- Carries the rear swivel castor of a 515 kg barn robot, between two upright frame plates.
- Datum: the castor's swivel axis, at the top face of its mounting plate.
- Castor: plate 140 mm across the machine by 110 mm along it. Four 11 mm holes for M10, 105 mm apart across and 80 mm along. It is bolted on from below; there is no access from above once the machine is built.
- Frame plates: mild steel, 12.7 mm thick, inner faces 270 mm either side of the axis, ending 50 mm behind it. They may be cut to suit.
- A battery tray ends 140 mm ahead of the axis.
- Load: 1,900 N upward at the castor's wheel, a third of its steady load added for shocks. The wheel swings round the axis at 55 mm.
- Damp barn with acid feed juice.
- 250 a year.

This is a beam of 540 mm span with a load that can swing 55 mm to one side. A flat plate of S235, 12.7 mm thick, does it, laser-cut and coated with the welded frame.

It is 165 mm wide, from 105 mm ahead of the axis to 60 mm behind, so it covers the castor's plate with 5 mm to spare at the rear. With the wheel swung sideways, the nearer end takes 1,900 × 325/540 = 1,144 N. At mid-span that gives 1,144 × 270/4,435 mm³ = 70 MPa, well under the steel's 235.

A tab at each end, 60 mm wide and 10 mm long, enters a slot in the frame plate. It sets height and position before welding, and leaves 2.7 mm of the slot's depth for weld.

Nobody can hold a nut above, so the four holes are tapped M10 through the full thickness.

The model, in FreeCAD:

```python
"""Castor bridge."""

import FreeCAD as App
import Part
from FreeCAD import Vector

PLATE_13 = 12.7
TAB = 60
CASTOR_HX = 105  # bolt holes apart, along the plate's length
CASTOR_HY = 80  # bolt holes apart, along its width
CHEEK_X = 270
CASTOR_Y = 335
CASTOR_HOLES = (CASTOR_HX, CASTOR_HY)
CASTOR_BRIDGE_Y = (230, 395)
SIDES = (1, -1)  # left, right


def grid(spans):
    return [(x * spans[0] / 2, y * spans[1] / 2) for x in SIDES for y in SIDES]


CASTOR_BRIDGE_MID = sum(CASTOR_BRIDGE_Y) / 2


def holes(points, d):
    """Round holes through the plate."""
    return [Part.makeCylinder(d / 2, PLATE_13 + 2, Vector(x, y, -1)) for x, y in points]


def plate(length, width, y):
    """A plate on the XY plane, centred on (0, y)."""
    return Part.makeBox(length, width, PLATE_13, Vector(-length / 2, y - width / 2, 0))


mid = CASTOR_BRIDGE_MID - CASTOR_Y
bridge = plate(2 * CHEEK_X, CASTOR_BRIDGE_Y[1] - CASTOR_BRIDGE_Y[0], mid)
bridge = bridge.fuse(plate(2 * CHEEK_X + 20, TAB, mid)).removeSplitter()
bridge = bridge.cut(holes(grid(CASTOR_HOLES), 10))

result = bridge
Part.show(result)
```
